Two of the four rotors on a 46 g caged quadcopter turn anticlockwise seen from above. Design their propeller. Datum: the motor's front face and shaft axis.

- The shaft is 0.8 mm thick and stands 7 mm above the face. A fixed boss, 2.5 mm wide and 0.5 high, surrounds it, and the pod's lip is 0.9 mm high.
- Neighbouring rotors are 49 mm away, centre to centre, in the same plane. The cage's nearest strut is 25.5 mm from the axis. The body's dome is part of a ball of 16.4 mm radius, whose centre lies 34.65 mm from the axis and 7.1 mm below the motor's face.
- Thrust is 11.5 gf in hover and about 18.6 gf at full throttle, where the motor gives some 0.72 mN m at 36,000 rpm.
- Users pull it off and press on a new one by hand; it must not slip or rub.
- Blades may strike the cage in a crash.
- 60,000 a year are needed.

Hover time depends on disc area, so the propeller is as large as its neighbours sensibly allow: 41 mm, leaving 8 mm between discs, 5 mm to the cage and about 2 mm to the dome, which is the closest. Two blades of 21 mm pitch are 7 mm wide at mid-span, with a cambered section. The angle is held to 30° near the hub. Thrust is an estimate until a test stand confirms it.

Polypropylene survives a strike by bending. The blades are 0.75 mm thick over most of their span, so that they fill in the mould, and taper to 0.26 mm at the trailing edge.

The bore is blind and seats on the shaft's end after 5.5 mm. That sets the height without a gauge: the neck stays 1.5 mm above the motor's face, clear of boss and lip. Four flats 0.7 mm apart grip the 0.8 mm shaft.

A pin gate on the hub fills both blades alike, which helps balance. Its pip stands in a small cup.

CAD program (CadQuery, mm):

```python
"""Anticlockwise propeller. Its origin lies on the shaft's axis, 5.2 mm above the motor's front face; +z points up, away from the motor."""

from math import atan2, cos, pi, radians, sin
import cadquery as cq

SHAFT_D = 0.8
SHAFT_L = 7
MOTOR_Z = -1.1  # front face of the can; this and PROP_Z, the propeller's origin, are heights from the cage's seam
PROP_D, PROP_PITCH, PROP_Z = 41, 21, 4.1
BLADE_CAMBER, ROOT_ANGLE, TRAILING_EDGE = 0.05, 30, 0.26
AEROFOIL = [(0.03, 0.5), (0.12, 0.86), (0.3, 1), (0.6, 0.98), (0.82, 0.86)]  # share of the chord from the leading edge, and of the thickness there
BLADE_T = 0.75  # tapers to the trailing edge and the tip; just over the least moulded wall of PP
BLADE = [(0.8, 3.7, 0.95), (3.5, 5.2, 0.85),  # radius, chord, thickness
         *((r, chord, BLADE_T) for r, chord in ((6, 6.2), (9, 6.8), (12, 7.0), (15, 6.8), (17.3, 6.1), (19, 5.0))), (20, 3.5, 0.6), (PROP_D / 2, 1.8, 0.4)]
HUB_D, HUB_TOP, HUB_FOOT, NECK_D, NECK_FOOT = 4.2, 3.2, -1.7, 3.5, -3.7
HUB_BORE, HUB_CUP, PIP_D = SHAFT_D + 0.06, (1.9, 0.5), 0.8  # the gate's pip stands in a cup
BORE_END = MOTOR_Z + SHAFT_L - PROP_Z  # the blind bore seats on the shaft's end, which keeps the neck off the motor
HUB_FLATS = SHAFT_D - 0.1  # four crush flats in the bore grip the shaft


def blade_angle(radius):
    return min(atan2(PROP_PITCH, 2 * pi * radius), radians(ROOT_ANGLE))


def blade_point(radius, chord, share, lift=0.0):
    """A point of the blade's section, that share of the chord behind the leading edge and that far above the camber line."""
    x, y = chord * (0.5 - share), chord * BLADE_CAMBER * 4 * share * (1 - share) + lift
    angle = blade_angle(radius)
    return x * cos(angle) - y * sin(angle), x * sin(angle) + y * cos(angle)


def make_anticlockwise_propeller():
    sections = []
    for radius, chord, thickness in BLADE:
        halves = [(share, max(part * thickness, TRAILING_EDGE) / 2) for share, part in AEROFOIL] + [(1, TRAILING_EDGE / 2)]
        back, face = ([blade_point(radius, chord, share, side * half) for share, half in halves] for side in (1, -1))
        outline = [*reversed(back), blade_point(radius, chord, 0), *face]
        sections.append(cq.Workplane("YZ", origin=(radius, 0, 0)).spline(outline).close().val())
    blade = cq.Workplane(obj=cq.Solid.makeLoft(sections))

    hub = (
        cq.Workplane("XY", origin=(0, 0, HUB_FOOT))
        .circle(HUB_D / 2)
        .extrude(HUB_TOP - HUB_FOOT)
        .faces(">Z")
        .edges()
        .fillet(1)
        .rotate((0, 0, 0), (0, 0, 1), 90)
    )
    foot = cq.Workplane("XY", origin=(0, 0, NECK_FOOT))
    neck = foot.circle(NECK_D / 2).extrude(HUB_FOOT - NECK_FOOT)

    cup_floor = cq.Vector(0, 0, HUB_TOP - HUB_CUP[1])
    cup = cq.Workplane(obj=cq.Solid.makeCone(HUB_CUP[0] / 2 - 0.1, HUB_CUP[0] / 2, HUB_CUP[1], cup_floor))
    pip = cq.Workplane("XY", origin=cup_floor.toTuple()).circle(PIP_D / 2).extrude(HUB_CUP[1])

    bore_depth = BORE_END - NECK_FOOT
    bore = (
        cq.Workplane("XY", origin=(0, 0, NECK_FOOT))
        .circle(HUB_BORE / 2)
        .extrude(bore_depth)
        .intersect(cq.Workplane("XY", origin=(0, 0, NECK_FOOT)).rect(HUB_FLATS, HUB_FLATS).extrude(bore_depth))
    )
    lead_in = cq.Workplane(obj=cq.Solid.makeCone(HUB_BORE / 2 + 0.1, HUB_FLATS / 2 - 0.02, 0.3, cq.Vector(0, 0, NECK_FOOT)))

    return (
        hub.union(neck)
        .union(blade)
        .union(blade.rotate((0, 0, 0), (0, 0, 1), 180))
        .cut(cup)
        .union(pip)
        .cut(bore)
        .cut(lead_in)
    )


result = make_anticlockwise_propeller()
```
